- Datum: the gripper's axis for x, the guide's front face for z; "ahead" is toward the moulding.
- This is the sliding jaw of a small parallel gripper. It carries one finger and faces a mirrored jaw across the axis.
- Guide: a channel 7 mm wide and 4.8 mm deep. On each side a strip 10 mm long with four crossed 1.5 mm rollers runs in 90 degree vees; roller centres lie 3.35 mm from the middle and 2.7 mm below the face.
- Strip stop: a clip of 0.3 mm stainless sheet lies under the slider, with a window for the lever's tip. Its legs, 12.56 mm apart inside, spring on the slider's ends and keep both strips in. Its bends have an inner radius of 0.5 mm.
- Travel: 2.1 mm inward and 2.2 mm outward. The strips roll half as far.
- Drive: a lever's round tip, 3 mm across and 1.6 thick, centred at x 6.2, 3.5 mm below the face, at mid-travel.
- Finger: held by two M2.5 screws along x, 4.3 and 10 mm ahead of the face. Its tip, 31 mm ahead, takes 22 N.
- The jaw must run without play. The strips come in grades 0.005 mm apart, and are picked for each jaw to leave none. 1,600 a year.

The rollers set the slider's length. A 10 mm strip that shifts 1.1 mm each way needs 12.2 mm of race, and the slider has 12.6. Both vees run right through it, so a grinding wheel can pass. Rollers need a hard race, hence 16MnCr5 with the slider case-hardened.

Slider and finger post are milled from one block, with no joint to work loose. The post is 4 x 5 mm and 13 mm high, with a 0.5 mm fillet at its root. It is weakest at the lower screw, where the thread takes half the width: 22 × 26.7 N mm on 2.5 x 4 mm is 88 MPa.

The lever's tip works in a pocket under the slider, 3.1 mm along the travel and 2.7 mm across. About 0.9 mm remains between the pocket and the root of each race. The slider's lower end edges are chamfered by 0.5 mm, to clear the bends of the clip that shuts the races.

The model, in build123d:

```python
"""Base jaw. Slider and finger post. z runs ahead, from 44 mm behind the guide's front face. The races run right through; each is longer than its cage by more than half the jaw's stroke."""

import math
from build123d import *

BODY_L = 38
PIVOT_X = 7
LEVER_LEAN = 0.8
GUIDE_T = 6
RACE_Y, RACE_Z, RACE = 3.35, 41.3, 1.07  # RACE: from a roller's centre to the root of its vee
SLIDER_X, SLIDER_L, SLIDER_W, SLIDER_Z = 9, 12.6, 6.4, 39.65
STOPPER_R = 0.5
POST_X, POST_T, POST_W, POST_END, POST_ROOT, FINGER_SCREWS = 7.6, 4, 5, 57, 0.5, (48.3, 54)
SOCKET_L, SOCKET_W, SOCKET_DEPTH = 3.1, 2.7, 2.65
X = Vector(1, 0, 0)
Z = Vector(0, 0, 1)


def outline(points, plane=Plane.XY, r=0):
    """A closed outline on a plane, with rounded corners if r is given."""
    with BuildSketch(plane) as sketch:
        with BuildLine():
            Polyline(*points, close=True)
        make_face()
        if r:
            fillet(sketch.vertices(), r)
    return sketch.sketch


def spin(points, mode=Mode.ADD, at=(0, 0, 0), along=Z):
    """Revolves a half section of (diameter, height) about an axis."""
    axis = Plane(at, z_dir=along)
    section = Plane(at, x_dir=axis.x_dir, z_dir=-axis.y_dir)
    revolve(outline([(d / 2, z) for d, z in points], section), Axis(at, along), mode=mode)


def hole(at, along, d, depth, point=False):
    """A hole from its mouth; with point it ends in the cone of a 140 degree drill."""
    spin([(0, 0), (d, 0), (d, depth), (0, depth + point * d / 2 * math.tan(math.radians(20)))], Mode.SUBTRACT, at, along)


def block(x, y, z, mode=Mode.ADD):
    """A box between two values on each axis."""
    extrude(outline([(x[0], y[0]), (x[1], y[0]), (x[1], y[1]), (x[0], y[1])], Plane.XY.offset(z[0])), z[1] - z[0], dir=Z, mode=mode)


def both(size):
    return -size / 2, size / 2


top = BODY_L + GUIDE_T
with BuildPart() as part:
    block([SLIDER_X + x for x in both(SLIDER_L)], both(SLIDER_W), (SLIDER_Z, top))
    chamfer(part.edges().filter_by(Axis.Y).group_by(Axis.Z)[0], STOPPER_R)
    with BuildSketch(Plane.XY.offset(top)):
        with Locations((POST_X + POST_T / 2, 0)):
            RectangleRounded(POST_T, POST_W, 0.4)
    extrude(amount=POST_END - top)
    fillet([e for e in part.edges() if abs(e.center().Z - top) < 0.01 and abs(e.center().X - POST_X - POST_T / 2) < POST_T / 2 + 0.1 and abs(e.center().Y) < POST_W / 2 + 0.1], POST_ROOT)
    for side in (-1, 1):
        vee = [(side * RACE_Y, RACE_Z - RACE), (side * (RACE_Y - RACE), RACE_Z), (side * RACE_Y, RACE_Z + RACE)]
        extrude(outline(vee, Plane.YZ.offset(SLIDER_X)), SLIDER_L, both=True, mode=Mode.SUBTRACT)
    with BuildSketch(Plane.XY.offset(SLIDER_Z)):  # for the lever's tip
        with Locations((PIVOT_X - LEVER_LEAN, 0)):
            RectangleRounded(SOCKET_L, SOCKET_W, 0.55)
    extrude(amount=SOCKET_DEPTH, mode=Mode.SUBTRACT)
    for z in FINGER_SCREWS:
        hole((POST_X, 0, z), X, 2.5, POST_T)

result = part.part
```
